A free-standing robot table rests on two floor members that run front to back, and this is one of them. Measured from the middle of its length, two horizontal steel tubes, 76 mm wide and 102 mm high, butt against its inner side at -90 and +76 mm. Threaded bushes for levelling feet stand upright at ±419 mm: each has a 32 mm spigot, 12 mm long, that points down and a 36 mm body above it, 64 mm long, and goes in from above. One foot may carry 2,200 N when the floor is uneven and the arm reaches over it. Users also want M6 threads for accessories on top near both ends, and on one side at the front. It stands in an indoor workshop and gets kicked. We need 240 a year.

The leg is a beam that overhangs the welded tubes: the rear foot is 419 - 76 - 38 = 305 mm beyond the last one, so 2,200 N bends it with 671 Nm. I take S235 box section, 76 x 102 mm with 6 mm wall, standing on its narrow side. The stress is 13 MPa and the foot gives way by 0.04 mm. Strength would allow less, but sag here tilts the whole robot, and the height matches the tubes that butt against it.

A 6 mm wall also holds an M6 thread over one diameter, so the accessories need no inserts. Sawn to 918 mm, the leg runs 40 mm past each foot. At each foot the top wall has a 38 mm hole that lets the bush's body through, and the bottom wall a 32.5 mm hole for its spigot. The body then rests on the bottom wall, which sets its height but doesn't carry the load: the foot pushes the bush up, off that wall. A fillet weld all round the spigot, where it stands 6 mm out under the leg, must hold it. With a 3 mm throat, 2,200 N puts 2,200 / (π x 32 x 3) = 7 MPa on the weld, which is little. The threads are tapped after welding, and powder coat protects the outside.

The model, in build123d:

```python
"""Leg."""

import math
from dataclasses import dataclass
from build123d import *

PITCH = {2: 0.4, 3: 0.5, 4: 0.7, 5: 0.8, 6: 1, 8: 1.25, 10: 1.5, 12: 1.75, 16: 2}
TAP_DRILL = {2: 1.6, 3: 2.5, 4: 3.3, 5: 4.2, 6: 5, 8: 6.8, 10: 8.5, 12: 10.2, 16: 14}
DRILL_POINT = 140
LEG, LEG_WALL, LEG_R = (76, 102), 6, 12
LEG_Y = (-262, 656)
LEVELLER_INSET, LEVELLER_HOLE = 40, 38
BUSH_D = 32


@dataclass(frozen=True)
class Holes:
    """Like holes. Each place lies on the face, its Z pointing out of the work."""

    places: tuple
    d: float
    depth: float
    thread: float = 0
    thread_depth: float = 0
    pitch: float = 0
    sink: float = 0
    seat: tuple = ()  # counterbore: diameter, depth
    reamed: bool = False
    through: bool = False

    def tool(self):
        mouth = self.thread or self.d
        steps = [(self.seat[0], 1), (self.seat[0], -self.seat[1]), (mouth, -self.seat[1])] if self.seat else [(mouth, 1)]
        if self.sink:
            steps = [(self.sink + 2, 1), (mouth, (mouth - self.sink) / 2)]
        if self.through:
            steps += [(mouth, -self.depth - 1), (0, -self.depth - 1)]
        else:
            point = self.d / 2 / math.tan(math.radians(DRILL_POINT / 2))
            steps += [(mouth, -self.thread_depth), (self.d, -self.thread_depth)] * bool(self.thread) + [(self.d, -self.depth), (0, -self.depth - point)]
        return Solid.revolve(Face(Wire.make_polygon([(d / 2, 0, z) for d, z in [(0, 1), *steps]])), 360, Axis.Z)


def tapped_through(places, m, wall, pitch=0):
    return Holes(tuple(places), m - pitch if pitch else TAP_DRILL[m], wall, m, wall, pitch or PITCH[m], through=True)


def drilled(places, d, wall, **more):
    return Holes(tuple(places), d, wall, through=True, **more)


def drill(*sets):
    """Cuts the holes into the part that is being built."""
    for holes in sets:
        tool = holes.tool()
        add([tool.moved(place) for place in holes.places], mode=Mode.SUBTRACT, clean=False)


def facing(point, way):
    return Plane(point, z_dir=way).location


def box_tube(size, wall, r, length, plane):
    with BuildPart() as tube:
        with BuildSketch(plane):
            RectangleRounded(*size, r)
            RectangleRounded(size[0] - 2 * wall, size[1] - 2 * wall, r - wall, mode=Mode.SUBTRACT)
        extrude(amount=length / 2, both=True)
    return tube.part


def with_holes(blank, *holes):
    with BuildPart() as piece:
        add(blank)
        drill(*holes)
    return piece.part


LEG_L = LEG_Y[1] - LEG_Y[0]
LEVELLER_X = LEG_L / 2 - LEVELLER_INSET


def leg_holes():
    """A leg lies along X. Both ends have threads for accessories on top, the -X end also in one flank."""
    top, ends = LEG[1] / 2, (1, -1)
    spots = [Pos(end * (LEG_L / 2 - along), y, top) for end in ends for along, y in ((135, 0), (157, 17), (157, -17), (245, 0))]
    flank = [facing((end * (LEG_L / 2 - along), side * LEG[0] / 2, z), (0, side, 0)) for end, side in ((-1, 1),) for along in (16, 49) for z in (35, -35)]
    return (drilled([Pos(end * LEVELLER_X, 0, top) for end in ends], LEVELLER_HOLE, LEG_WALL),
            drilled([Pos(end * LEVELLER_X, 0, LEG_WALL - top) for end in ends], BUSH_D + 0.5, LEG_WALL),
            tapped_through(spots, 6, LEG_WALL), tapped_through(flank, 6, LEG_WALL))


result = with_holes(box_tube(LEG, LEG_WALL, LEG_R, LEG_L, Plane.YZ), *leg_holes())
```
